A combat robot's 6 mm plywood baseplate needs stiffening across its width, directly under the wheel axle. From the robot's middle, wheel brackets are bolted to the plate at 262 mm each side, and openings for the turning hubs begin at 281 mm. About 13 kg of equipment is spread between the brackets.

Two lengthwise keels, 25 mm wide and 24 mm deep, cross at 63.4 mm left and 46.3 mm right; each is cut away underneath to leave 16 mm at the crossing. Steel clips 9 mm wide and 0.7 mm thick pass under the plate at 167 mm each side. Wood screws, 4 x 20 mm, come down through the plate at 225 mm each side. The floor is 36 mm below the plate, and 10 mm must stay free. One is needed, for indoor use.

The job is bending stiffness at little weight, so I use a planed pine batten on edge, 20 mm wide and 24 mm deep. It leaves 12 mm to the floor. At 556 mm long it ends 3 mm short of each hub opening.

Spread over 524 mm, 13 kg gives about 8.4 N m, or 4.4 MPa in the full section. The two keel trenches are 16 mm deep and leave 8 mm of wood on the lower, stretched side. Alone it would see 38 MPa. The keels relieve it little, as they sit in the trenches with play and are pressed across their soft grain. The 6 mm plate glued on top takes the compression. Its middle is 23 mm above the middle of the 8 mm left, so the pull there is about 365 N, or 2.3 MPa. The batten is therefore glued to the plate along its whole length, except at the clips. Each trench is 25.3 mm wide, so the keel drops in with 0.3 mm of play.

Two shallow trenches, 12 mm wide and 2 mm deep, let the clips pass between batten and plate. Pilot holes of 2.8 mm take the plate's screws, which hold the joint while the glue sets. The batten is sawn to length, trenched on the router and drilled in a jig.

The model, in build123d:

```python
"""Axle batten. x runs to the right from the robot's middle; z = 0 is the batten's underside, 12 mm above the floor."""

from build123d import *

UP = (0, 0, 1)
DOWN = (0, 0, -1)
STANDING = (Align.CENTER, Align.CENTER, Align.MIN)
SIDES = (1, -1)
PILOT = 2.8
KEEL_W = 25
BATTEN_W = 20
BATTEN_H = 24
AXLE_BATTEN_L = 556
LAP, LAP_PLAY, CLIP_WAY = 8, 0.3, (12, 2)  # the keels are halved over the battens; a shallow trench passes each drill clip
BATTEN_SCREW_X = 225
CLIP_X = 167
CYL_X = -35
BLOCK_W = 25
FLANGE_T = 3
CRANK_T = 20
ROCKER_T = 15
LEVER_X = 15
LEVER_T = 15
FACE_X = CYL_X + ROCKER_T / 2  # a step toward BLOCK_X, the middles of the two keels
CRANK_X = FACE_X - CRANK_T
BLOCK_X = (CRANK_X - 0.4 - FLANGE_T - BLOCK_W / 2, LEVER_X + LEVER_T + 0.8 + FLANGE_T + BLOCK_W / 2)


def at(point, way=UP):
    """A place whose z axis points that way."""
    return Plane(point, z_dir=way).location


def holes(points, way, d, depth, sink=0):
    """Holes into the piece being built, from each point; sink is the mouth of a 90 degree countersink."""
    with Locations(*[at(point, way) for point in points]):
        Cylinder(d / 2, depth, align=STANDING, mode=Mode.SUBTRACT)
        if sink:
            Cone(sink / 2, d / 2, (sink - d) / 2, align=STANDING, mode=Mode.SUBTRACT)


def trenches(places, width, depth, z):
    """Across a batten that lies along x, from that height up."""
    with Locations(*[(x, 0, z) for x in places]):
        Box(width, 2 * KEEL_W, depth, align=STANDING, mode=Mode.SUBTRACT)


def batten_blank(length):
    Box(length, BATTEN_W, BATTEN_H, align=STANDING)
    trenches(BLOCK_X, KEEL_W + LAP_PLAY, BATTEN_H - LAP, LAP)
    holes([(s * BATTEN_SCREW_X, 0, BATTEN_H) for s in SIDES], DOWN, PILOT, 16)


with BuildPart() as batten:
    batten_blank(AXLE_BATTEN_L)
    trenches((CLIP_X, -CLIP_X), *CLIP_WAY, BATTEN_H - CLIP_WAY[1])

result = batten.part
```
